- Job: stiffen the rubber lining of a water butterfly valve, so that pressure from one side cannot push the lining out.
- Datum: pipe axis Z, shaft axis Y, origin at their crossing.
- Iron body: bore 105 mm from Z −11 upward. Below that a shoulder faces +Z, flat from 102.2 mm diameter outward. The ring is pressed in from +Z and must stay.
- Rubber is moulded round it at curing heat. It lines a 77.8 mm waterway, is 49 mm wide overall, and needs about 4 mm of thickness inside the ring.
- A 13.92 mm shaft crosses both walls along Y. Rubber grips it out to 42.2 mm from the pipe axis.
- Axial load: 11 kN either way. Toward +Z only the shaft can take it, after 0.5 mm of travel at most.
- Water up to 100 °C may reach it.
- 10,000 a year.

Curing heat, hot water and steady compression point to a thermoset: glass-fibre phenolic, hot pressed, with 1° of draft.

The section is a 36 mm wide sleeve, 86 mm in the bore at its middle and 97.4 mm outside at its ends, where rubber wraps it. A 22 mm wide land in the middle stands out to the body. It is moulded with up to 1 mm of stock and turned to 105.1 mm, because a press fit of 0.1 mm is too fine to mould. A 0.3 mm chamfer leads it in.

Toward −Z the land's edge bears on the shoulder: 11,000 N / 373 mm² = 29 MPa. Toward +Z the two drilled shaft holes take over. At 14.5 mm they let the ring move 0.3 mm before bearing at 5,500 / (13.92 × 9.55) = 41 MPa. Bending is worse: the load is spread round the ring, at a radius of about 46 mm, and only the two holes hold it. That puts 11,000 × 46 / 2π = 80,500 N·mm on the section through each hole, whose modulus is 1,240 mm³: 65 MPa. Wood-filled phenolic breaks at about 70 MPa in bending, so the ring must be pressed from a glass-fibre grade with a bending strength of at least 200 MPa.

CAD program (CadQuery, mm):

```python
"""Backing ring."""

import math
import cadquery as cq

body_bore = 105
backing_d, backing_land, backing_end_d, backing_lead = body_bore + 0.1, 22, 98, 0.3
backing_bore, backing_width, backing_hole, backing_draft = 86, 36, 14.5, 1

r0, r1, z = backing_bore / 2, backing_end_d / 2, backing_width / 2
lean = z * math.tan(math.radians(backing_draft))

ring = (
    cq.Workplane("XZ")
    .polyline([(r0, 0), (r0 + lean, -z), (r1 - lean, -z), (r1, 0), (r1 - lean, z), (r0 + lean, z)])
    .close()
    .revolve(360, (0, 0), (0, 1))
)

land = (
    cq.Workplane("XY")
    .circle(backing_d / 2)
    .circle(r1 - 1)
    .extrude(backing_land / 2, both=True)
    .faces("<Z")
    .edges(cq.selectors.RadiusNthSelector(-1))
    .chamfer(backing_lead)
)

stem_hole = cq.Workplane("XZ").circle(backing_hole / 2).extrude(backing_d, both=True)

result = ring.union(land).cut(stem_hole)
```
